We need five removable pans a year to catch purge and run-off of a water-borne coating below a perforated chamber floor, at least 3.5 litres between emptyings. Measure x from the middle, y from the inner face of the front cover and z from the runners on which the pan slides. Their ledges start at x ±273.5 and their side walls stand at x ±297, 15 high; a stop stands at y 348. The perforation above lies within x ±273 and y 19 to 323; beside it are two finger holes of 22 mm, centred at x ±289 and y 171. The pan leaves through a front slot 600 wide and 44 high. Air from above must get past it to a filter whose top is at z −36, and ribs hang down to z 72.

A plain tray in 1 mm 304 resists the coating and needs only a laser, a folding press and four corner welds, which keep it tight.

It measures 590 × 345 × 22 mm outside. That covers the whole perforation, leaves 2 mm to each runner wall and 3 mm in all between cover and stop, and overlaps each ledge by 21.5 mm. The finger holes reach 5 mm past its sides: the little that drips there misses the pan, and falls outside the filter, which is 490 wide.

Inside, 588 × 343 × 21 mm holds 4.2 litres to the brim. The edges are no higher because air must turn round them: 50 mm stays open up to the ribs. The slot keeps 22 mm above the rim, so a full pan of about 6 kg can be drawn out level, but filled to the brim it spills as it moves. Empty it at 3.5 litres, which stand 3.6 mm below the rim. Off its runners, a sideways tilt of 0.7° would still spill that, so suck most of it out through the slot first, and then draw the pan slowly.

The part in CadQuery (millimetres):

```python
"""Catch pan. Lies between grate and prefilter, and takes 4 litres of purge and run-off; the air turns round its rim.
Here y runs from the pan's middle, 172.5 behind its front edge, and not from the front cover."""

import cadquery as cq

DUCT_T = 1
CATCH_PAN = (590, 345, 22)
CORNER_GAP = 0.25


def folded(plane, span, high, t):
    """The section of folded sheet: a channel, open at the top, with inside radii of one thickness."""
    side = span / 2
    return (
        cq.Workplane(plane)
        .moveTo(-side, high)
        .lineTo(-side, 2 * t)
        .tangentArcPoint((2 * t, -2 * t))
        .lineTo(side - 2 * t, 0)
        .tangentArcPoint((2 * t, 2 * t))
        .lineTo(side, high)
        .lineTo(side - t, high)
        .lineTo(side - t, 2 * t)
        .tangentArcPoint((-t, -t))
        .lineTo(-side + 2 * t, t)
        .tangentArcPoint((-t, t))
        .lineTo(-side + t, high)
        .close()
    )


def pan(width, length, high, t):
    """A sheet with its four edges folded up, corner to corner. The welds that close the corners are left out"""
    body = cq.Workplane("XY")
    for plane, span, run in (("XZ", width, length), ("YZ", length, width)):
        section = folded(plane, span, high, t)
        flanges = (
            cq.Workplane(plane)
            .pushPoints([(side * (span - t) / 2, high / 2 + t) for side in (-1, 1)])
            .rect(t, high - 2 * t)
            .extrude(run / 2 - t - CORNER_GAP, both=True)
        )
        body = body.add(section.extrude(run / 2 - 2 * t, both=True).union(flanges))
    return body.combine()


tray = pan(*CATCH_PAN, DUCT_T)

result = tray
```
